- A cable drum in an X-ray stand winds fourteen lines on and off, side by side in one layer, as a joint rolls. This part keeps the row from walking off the drum's side. One on each side, so 600 a year.
- Datum: the drum's axis. The drum is rolled aluminium sheet with an outside radius of 65 mm, covering 265° of a circle.
- The outermost lines are 5 mm thick on one side and 8 mm on the other. The thickest in the row is 14 mm.
- A motor's flange comes within 85 mm of the axis.
- Sideways push: a few newtons. The lines' soft jackets rub along it at every movement.
- Dry, closed in, no maintenance.

A flat arc is enough, since the lines only lean on it. I cut it from 3 mm 5052 sheet by laser: it welds well to an aluminium drum, and there is nothing to form.

The inner edge has the drum's own 65 mm radius, so it lies on the outside of the sheet and can be stitched there. The rim stands 13 mm high. That is well above the 5 and 8 mm lines that touch it, so neither can climb over. Its outside radius of 78 mm stays 7 mm clear of the motor's flange.

It follows the drum for the same 265°. Both ends are full half-rounds, because a line meets them as it runs on and a square corner would catch its jacket. The cut edges are tumbled for the same reason. Both sides of the drum take the same piece.

The model, in CadQuery:

```python
"""Drum rim. One on each side of the row keeps the lines on the drum."""

import math

import cadquery as cq

ROLL_RANGE = 130  # each way
WRAP_R, WRAP_T, WRAP_SPAN, WRAP_RIM = 65, 3, 2 * ROLL_RANGE + 5, 13  # the drum on which the roll winds its lines: radius, sheet, angle, height of its rims
WRAP_START = 90 - ROLL_RANGE


def polar(radius, angle):
    return radius * math.cos(math.radians(angle)), radius * math.sin(math.radians(angle))


middle, end = WRAP_START + WRAP_SPAN / 2, WRAP_START + WRAP_SPAN

rim = (
    cq.Workplane("XY")
    .moveTo(*polar(WRAP_R + WRAP_RIM, WRAP_START))
    .threePointArc(polar(WRAP_R + WRAP_RIM, middle), polar(WRAP_R + WRAP_RIM, end))
    .tangentArcPoint(polar(WRAP_R, end), relative=False)
    .threePointArc(polar(WRAP_R, middle), polar(WRAP_R, WRAP_START))
    .tangentArcPoint(polar(WRAP_R + WRAP_RIM, WRAP_START), relative=False)
    .close()
    .extrude(WRAP_T)
)

result = rim
```
